In a drone's granule spreader an upright 8 mm shaft passes through a floor plate. Design the housing for its bearings; a ring-shaped gate also turns round it.

Datum is the plate's underside, heights positive upward. The plate is 4 mm thick, has a 24.2 mm hole, and three M3 threads on a 16 mm radius. Two 688 bearings (8 x 16 x 5 mm) stand at -7 to -2 and at +3 to +8. A lip seal, 16 mm outside and 4 mm high, goes below them. The gate, 1.5 mm thick with a 24.3 mm bore, runs at +4; a rubber wiper with a 23.4 mm bore must grip the housing just above it. A turning shoulder passes 0.7 mm above +8. Vanes sweep at -8, outside a radius of 14 mm.

If a granule jams, the gate pushes sideways with up to 170 N. Damp fertiliser dust comes from below. Yearly: 150.

One turned piece can hold both bearings, the seal and the gate in line, so I make it from 6061 on the lathe. The running faces are anodised; the fitted seats are masked.

Above the plate it is 24 mm in diameter up to +8. That fits the 24.2 mm hole, gives the gate 0.3 mm of play and stretches the wiper. At 170 N the gate presses on 24 x 1.5 mm with about 5 MPa.

A 40 mm flange, 2.5 mm thick, lies under the plate and takes the three screws from below. Under it the body narrows to 22 mm and ends at -11.5, inside the ring of vanes.

Both seats are 16.02 mm in bore, with a 14 mm shoulder between them. The upper bearing sits on the shoulder and is bonded, so it fixes the shaft's height. The lower one has 0.3 mm left above it, so it can float and the two don't jam each other. Its seat runs on to the lower end and takes the seal too.

CAD program (CadQuery, mm):

```python
"""Bearing boss. The plate's underside, from which the brief measures, lies at z = 74."""

import cadquery as cq
from math import cos, radians, sin

CLEAR = {3: 3.4, 4: 4.5, 5: 5.5, 6: 6.6}
BEARING_FIT = 0.02
SPREADER_FLOOR_Z = 74
SMALL_BEARING, SMALL_BEARING_Z = (8, 16, 5), (67, 77)  # 688, sealed
BOSS_D, BOSS_Z, BOSS_FLANGE, BOSS_SCREWS = 24, (62.5, 82), (40, 2.5), [(16 * cos(radians(a)), 16 * sin(radians(a))) for a in (90, 210, 330)]

SMALL_R, FLANGE_Z = (SMALL_BEARING[1] + BEARING_FIT) / 2, SPREADER_FLOOR_Z - BOSS_FLANGE[1]
SMALL_SHOULDER = SMALL_BEARING_Z[0] + SMALL_BEARING[2] + 0.3  # the upper bearing is bonded, the lower one floats
BOSS_UPPER = [(BOSS_D / 2 - 0.5, BOSS_Z[1]), (BOSS_D / 2, BOSS_Z[1] - 0.5), (BOSS_D / 2, SPREADER_FLOOR_Z), (BOSS_FLANGE[0] / 2, SPREADER_FLOOR_Z)]
BOSS_LOWER = [(BOSS_D / 2 - 1, BOSS_Z[0]), (BOSS_D / 2 - 1, FLANGE_Z), (BOSS_FLANGE[0] / 2, FLANGE_Z)]
BOSS_BORE = [(SMALL_R + 0.3, BOSS_Z[1]), (SMALL_R, BOSS_Z[1] - 0.3), (SMALL_R, SMALL_BEARING_Z[1]), (SMALL_R - 1, SMALL_BEARING_Z[1]),
             (SMALL_R - 1, SMALL_SHOULDER), (SMALL_R, SMALL_SHOULDER), (SMALL_R, BOSS_Z[0] + 0.3), (SMALL_R + 0.3, BOSS_Z[0])]

boss = (
    cq.Workplane("XZ")
    .polyline([*BOSS_UPPER, *BOSS_LOWER[::-1], *BOSS_BORE[::-1]])
    .close()
    .revolve(360, (0, 0, 0), (0, 1, 0))
)
screw_holes = (
    cq.Workplane("XY", origin=(0, 0, FLANGE_Z))
    .pushPoints(BOSS_SCREWS)
    .circle(CLEAR[3] / 2)
    .extrude(BOSS_FLANGE[1])
)

result = boss.cut(screw_holes)
```
